- Each ring carries one pin that a sensor on a passing lift counts. Twelve sit on one upright post, so 144 are needed a year.
- Datum: the post's axis. The post is stainless tube, 32 mm outside.
- Sleeves, 33 mm inside, 38 mm outside and 66 mm long, stand between the rings. The pins must end up 76 mm apart. The lowest ring has no sleeve under it; its middle sits 284 mm above the floor.
- Pin: 5 mm bar, 65 mm long, with 8 mm of M5 thread at its inner end. It points away from the post at right angles.
- The ring is turned on the post to aim its pin, then locked with an M5 x 12 set screw.
- Load: only knocks during cleaning. Wet hall.

The ring has to slide down a long post, turn to aim its pin and then stay put. I turn it from stainless 304 bar, which gives a round bore and flat faces in one clamping.

The height is 10 mm: with a 66 mm sleeve it makes the 76 mm pitch, so stacking alone sets the pins' spacing. Only the lowest ring's height has to be measured; its set screw is tightened first and carries the rings and sleeves above, under 3 kg. The bore is 32.4 mm, loose enough to slide over tube as bought.

The outside diameter is 46 mm, which leaves a wall of 6.8 mm. That gives an M5 thread about eight turns, enough to hold the pin against a knock. One hole, tapped M5, runs across through both walls. The pin goes into one side and the set screw into the other, so a single drilling serves both. The edges at both faces are chamfered 0.5 mm, so the bore doesn't scrape the post.

The part in CadQuery (millimetres):

```python
"""Flag ring."""

import cadquery as cq

POST_D = 32
RING_D = 46
RING_H = 10
RING_BORE = POST_D + 0.4
FLAG_D = 5

ring = (
    cq.Workplane("XY")
    .circle(RING_D / 2)
    .circle(RING_BORE / 2)
    .extrude(RING_H / 2, both=True)
    .edges("%CIRCLE")
    .chamfer(0.5)
    .cut(cq.Workplane("XZ").circle(FLAG_D / 2).extrude(RING_D, both=True))
)

result = ring
```
